Top of a hydraulic tank in a mobile machine, 20 a year. The tank is a box of 3 mm steel, 160 x 280 mm outside and 500 high, and the lid closes it for good.

Measured from the lid's centre along the 280 side:
- Return filter at -75: bowl 66 diameter, held by two M8 screws 50 to each side.
- Suction pipe with strainer at +25: 40 diameter, held by two more such screws.
- Filler neck at +100: 50 outside, with an M36 thread for cap and dipstick.
- Filter and strainer are changed from above, with no access to the inside.
- Oil-tight; vibration from a diesel close by.

No hand gets inside, so the M8 screws need their threads in the lid itself. That sets the thickness: 8 mm gives one full diameter of thread, where 3 mm sheet like the walls would hold little more than two turns. Mild steel S235 cuts and welds easily, and a laser cuts outline and holes in one go.

The outline is 166 x 290, so it stands 3 mm proud on the long sides and 5 mm on the short ones. That ledge takes a fillet weld all round.

The openings are 68 and 42 mm, 2 mm over the bowl and the pipe. Under the filler neck the hole is 38, so the neck's bore stays clear and the neck still has a rim to be welded on. At least 35 mm of plate stays between these three openings, which keeps the lid stiff under the shaking filter.

The M8 threads run through into the tank, so their screws need sealant.

CAD program (CadQuery, mm):

```python
"""Oil tank lid."""

import cadquery as cq

SIDES = (1, -1)  # left, right
NECK_THREAD = 36
TANK = (160, 280, 500)
TANK_LID_T = 8
TANK_FILTER_Y = -75
TANK_SUCTION_Y = 25
TANK_NECK_Y = 100
FILTER_EARS = 50


lid = (
    cq.Workplane("XY")
    .rect(TANK[0] + 6, TANK[1] + 10)
    .extrude(TANK_LID_T)
    .edges("|Z")
    .fillet(4)
)


def holes(d, *centres):
    """Round holes through the lid."""
    return cq.Workplane("XY").pushPoints(centres).circle(d / 2).extrude(TANK_LID_T)


lid = (
    lid.cut(holes(68, (0, TANK_FILTER_Y)))
    .cut(holes(42, (0, TANK_SUCTION_Y)))
    .cut(holes(NECK_THREAD + 2, (0, TANK_NECK_Y)))
    .cut(holes(8, *[(s * FILTER_EARS, y) for y in (TANK_FILTER_Y, TANK_SUCTION_Y) for s in SIDES]))
)

result = lid
```
